- Ties the tops of two upright cheek plates together in the shoulder of a robot arm, so that the loaded arm cannot lean one of them over.
- Datum: the middle between the cheeks, at the height of the shoulder axis.
- Neighbours: the cheeks' inner faces stand 146 mm apart. Each has two 6.6 mm holes for M6 screws, 35 mm ahead of and behind the middle, 101 mm above the axis.
- Room: between 90 and 108 mm above the axis, under a sheet cover and over a cable; 65 mm ahead and behind.
- Load: 150 N of push or pull between the cheeks, taken as 300 N for shocks.
- It rides on the arm's turret, so weight counts.
- Indoors, under covers. One a year.

A push of 300 N is little; what matters is a firm, square joint at each cheek. I mill a flat 12 mm plate of 6061, 146 mm long, whose ends bear on both cheeks and hold them square. It is 96 mm wide, so that metal surrounds the screws at 35 mm either side.

The screws enter the end faces, in M6 threads 15 mm deep. The thickness leaves 3 mm on each side of a thread and fits the room between cover and cable.

The middle carries nothing, so a 100 x 60 mm window takes out about 0.19 kg of 0.45. It leaves 23 mm at each end, enough for the tapping drill's full depth of about 18.5 mm, and 18 mm along front and back. The 12 mm corner radii suit a stout cutter.

The model, in CadQuery:

```python
"""Cross rib. Its origin is in the middle of the plate, 101 mm above the shoulder axis; X runs from cheek to cheek, and Z is up."""

import cadquery as cq

SIDES = (-1, 1)
PITCH = {6: 1.0}
DRILL_POINT = 0.3  # height of a 118 degree point, in diameters
WALL = 12
BOX_IN = 73
RIB_EDGE_YS = (-35, 35)


def tapped(m, depth):
    """Blind thread that opens toward +X at the origin, with two pitches of core hole below it."""
    core = round(m - PITCH[m], 1)
    core_depth = depth + 2 * PITCH[m]
    return (
        cq.Workplane("XY")
        .polyline([
            (0, 0),
            (0, m / 2),
            (-depth, m / 2),
            (-depth, core / 2),
            (-core_depth, core / 2),
            (-core_depth - DRILL_POINT * core, 0),
        ])
        .close()
        .revolve(360, (0, 0, 0), (1, 0, 0))
    )


pocket = cq.Workplane("XY").box(2 * 50, 2 * 30, WALL).edges("|Z").fillet(12)
rib = cq.Workplane("XY").box(2 * BOX_IN, 2 * 48, WALL).cut(pocket)

for side in SIDES:
    for y in RIB_EDGE_YS:
        hole = tapped(6, 15).translate((BOX_IN, y, 0))
        if side < 0:
            hole = hole.rotate((0, 0, 0), (0, 0, 1), 180)
        rib = rib.cut(hole)

result = rib
```
